When an air splint opens a patient's hand, a bladder pouch pushes the thumb away from the palm. Something has to hold the thumb against that pouch and down on the pad.

- It must take thumbs of 65 to 90 mm girth, and a therapist must open and close it with one hand.
- It stands on a flat cloth pad. On one side it touches the pouch's flank, which is about 30 mm high there and leans outward by 10°.
- It has to stay with the pouch, so that the pouch cannot slip out from between thumb and hand.
- The pouch pushes with up to 10 N.
- No hard edges on skin that may have no feeling; wiped with disinfectant.
- One for each splint, 600 a year.

A strap of coated fabric does this: soft, wipeable, and laser-cut as a plain strip 20 mm wide and 1 mm thick. The load is no issue, as 10 N over 20 mm² is 0.5 MPa. The width is there to spread it on the skin.

The strip is about 127 mm long on its inside. It starts beside the thumb, goes over it, down, along the pad, up the pouch's flank and over its own beginning. Round a 90 mm thumb 37 mm is left to overlap, and round a 65 mm one 62 mm. That is room for hook tape under the outer end, which one hand can peel.

At rest it stands open, 24 mm wide and 25 mm high inside. The flat leg on the pad and the upright leg beside the flank are both sewn down, so thumb, strap and pouch stay together. All corners are rounded to more than 5 mm.

CAD program (build123d, mm):

```python
"""Thumb loop. The origin is at the strip's inner end; x points up from the pad, and the strip's width runs along z.
The leg on the pad has its underside at x = -9.6, and the leg beside the pouch's flank has its outside at y = -3.6."""

import math
from build123d import *

def sin(degrees):
    return math.sin(math.radians(degrees))


def cos(degrees):
    return math.cos(math.radians(degrees))


LOOP_W = 20
LOOP_T = 1
LOOP_TAPE_T = 0.8
LOOP_FOOT = 6
LOOP_ROUND = 8
LOOP_FLAP = 50
LOOPS = {"Digit": (17, 21), "Thumb": (24, 25)}  # inside, as drawn; they close round fingers of 50 to 75 and thumbs of 65 to 90


def walk(way, out):
    """Edges of a strip's face, out from its inside. way: (straight, left turn, inside radius) in turn."""
    at, heading, edges = Vector(0, -out), 0, []
    for straight, turn, radius in way:
        edges.append(Edge.make_line(at, at := at + Vector(cos(heading), sin(heading)) * straight))
        if turn:
            centre = at + Vector(-sin(heading), cos(heading)) * (radius + out)
            middle, end = (centre + Vector(sin(heading + t), -cos(heading + t)) * (radius + out) for t in (turn / 2, turn))
            edges.append(Edge.make_three_point_arc(at, middle, end))
            at, heading = end, heading + turn
    return edges


def loop_way(kind):
    """Up the inner end, over the digit, along the pad, and over the inner end again."""
    (wide, high), lap = LOOPS[kind], LOOP_T + 2 * LOOP_TAPE_T
    side, top = high - LOOP_ROUND - LOOP_FOOT, wide - 2 * LOOP_ROUND
    return [(side, 90, LOOP_ROUND - lap), (top, 90, LOOP_ROUND), (side, 90, LOOP_FOOT), (wide - 2 * LOOP_FOOT, 90, LOOP_FOOT), (side + lap, 90, LOOP_ROUND), (top, LOOP_FLAP, LOOP_ROUND + lap), (2, 0, 0)]


way = loop_way("Thumb")
inner = 0
outer = LOOP_T
width = LOOP_W

inside, outside = walk(way, inner), walk(way, outer)
ends = [Edge.make_line(inside[0] @ 0, outside[0] @ 0), Edge.make_line(inside[-1] @ 1, outside[-1] @ 1)]
with BuildPart() as strip:
    extrude(Face(Wire(inside + outside + ends)), width / 2, both=True)

result = strip.part
```
